This plate closes one end of a transfer cart's welded body and carries two doors, a middle panel and the bumper. Volume: 24 a year.

Datum: x from the cart's centre line, z from the floor. The plate fits between side plates at x = ±1,835 and covers z = 100 to 620. The deck's edge meets its back at z = 595 to 620, the cabinet floor at 100 to 112. Sensors need both corners free beyond x = ±1,725 above z = 170.

- Doors: 1,255 × 400, 15 deep, flush, centred on x = ±1,017.5, z = 373; up to 20 kg each.
- Door stops: frames 1,285 × 430 outside, 1,223 × 368 inside, 6 thick, on the doors' centres, welded to the plate's back. The shut doors rest on them.
- Hinge holes: x = ±1,669.5, z = 266, 310, 432, 476.
- Panel holes: x = ±256, z = 202 and 546. Equipment behind the panel fills x = −205 to 220, z = 275 to 548.
- Bumper rail holes: z = 135, x = ±240, ±720, ±1,200, ±1,680.

All in mm. Hands reach through the openings during service.

Most of this plate is openings, so I start from what is left between them. It is laser cut from 15 mm S355, 3,670 × 520 mm. The 15 mm matches the doors' depth, so they close flush.

Each door opening is 1,261 × 406 mm, which leaves a 3 mm gap all round. That leaves a post 77 mm wide outside each door for the hinges, and one of 152 mm between door and panel opening. The panel opening is 470 × 340 mm and clears the equipment behind it.

The corners are cut away above z = 170 only. Below that a 70 mm strip runs the full width, and the bumper screws sit at its middle.

A 20 kg door pulls its hinges with about 20 × 9.81 × 630 / 166 = 745 N, which M6 threads in 15 mm steel take easily. M8 threads hold the panel. All threaded holes are drilled and tapped after welding, not laser cut, so they line up despite distortion. Edges have a 0.5 mm chamfer for hands.

CAD program (CadQuery, mm):

```python
"""End plate. Here y is the height above the floor, which the brief calls z; z = 0 is the plate's back, and +z points outward."""

import cadquery as cq

WIDTH = 3700
SKIRT_Z, DECK_Z = 100, 620
SKIN_T = 15
HALF_W = WIDTH / 2
INNER_W = HALF_W - SKIN_T
NOTCH_W = 125
NOTCH_Z = (170, 560)
EDGE_BREAK = 0.5  # at 45 degrees, on the cut edges that a hand meets, where a piece is too large to tumble
DOOR_X = (390, 1645)
DOOR_Z = (173, 573)
DOOR_GAP = 3
DOOR_W, DOOR_H = DOOR_X[1] - DOOR_X[0], DOOR_Z[1] - DOOR_Z[0]
DOOR_MID = (sum(DOOR_X) / 2, sum(DOOR_Z) / 2)
HINGE_Z = (288, 454)
HINGE_HOLES = (23, 22)
HINGE_X = DOOR_X[1] + DOOR_GAP / 2
PANEL_Z = 374
PANEL_SCREWS = (512, 344)
PANEL_CUT = (470, 340)
PANEL_CUT_Z = PANEL_Z + 9
BUMPER_Z = 135
RAIL_SCREWS = [(k - 3.5) * 480 for k in range(8)]


def corners(size, at=(0, 0)):
    return [(at[0] + sx * size[0] / 2, at[1] + sy * size[1] / 2) for sx, sy in ((-1, -1), (1, -1), (1, 1), (-1, 1))]


def both_sides(points):
    return [(s * x, y) for s in (1, -1) for x, y in points]


def hinge_screws(side):
    """side: 1 on the body's leaf, -1 on the door's."""
    return [(HINGE_X + side * HINGE_HOLES[0], z + s * HINGE_HOLES[1]) for z in HINGE_Z for s in (1, -1)]


panel_window = (
    cq.Workplane("XY")
    .moveTo(0, PANEL_CUT_Z)
    .rect(*PANEL_CUT)
    .extrude(SKIN_T)
    .edges("|Z")
    .fillet(10)
)

plate = (
    cq.Workplane("XY")
    .moveTo(0, (SKIRT_Z + DECK_Z) / 2)
    .rect(2 * INNER_W, DECK_Z - SKIRT_Z)
    .extrude(SKIN_T)
    # notches
    .pushPoints(both_sides([(HALF_W, DECK_Z)]))
    .rect(2 * NOTCH_W, 2 * (DECK_Z - NOTCH_Z[0]))
    .cutBlind(SKIN_T)
    # doors
    .pushPoints(both_sides([DOOR_MID]))
    .rect(DOOR_W + 2 * DOOR_GAP, DOOR_H + 2 * DOOR_GAP)
    .cutBlind(SKIN_T)
    .cut(panel_window)
    # the outline and the openings, on both faces; the screw holes come after and stay sharp
    .faces("|Z")
    .edges()
    .chamfer(EDGE_BREAK)
    .pushPoints(corners(PANEL_SCREWS, (0, PANEL_Z)))
    .circle(8 / 2)
    .cutBlind(SKIN_T)
    .pushPoints(both_sides(hinge_screws(1)) + [(x, BUMPER_Z) for x in RAIL_SCREWS])
    .circle(6 / 2)
    .cutBlind(SKIN_T)
)

result = plate
```
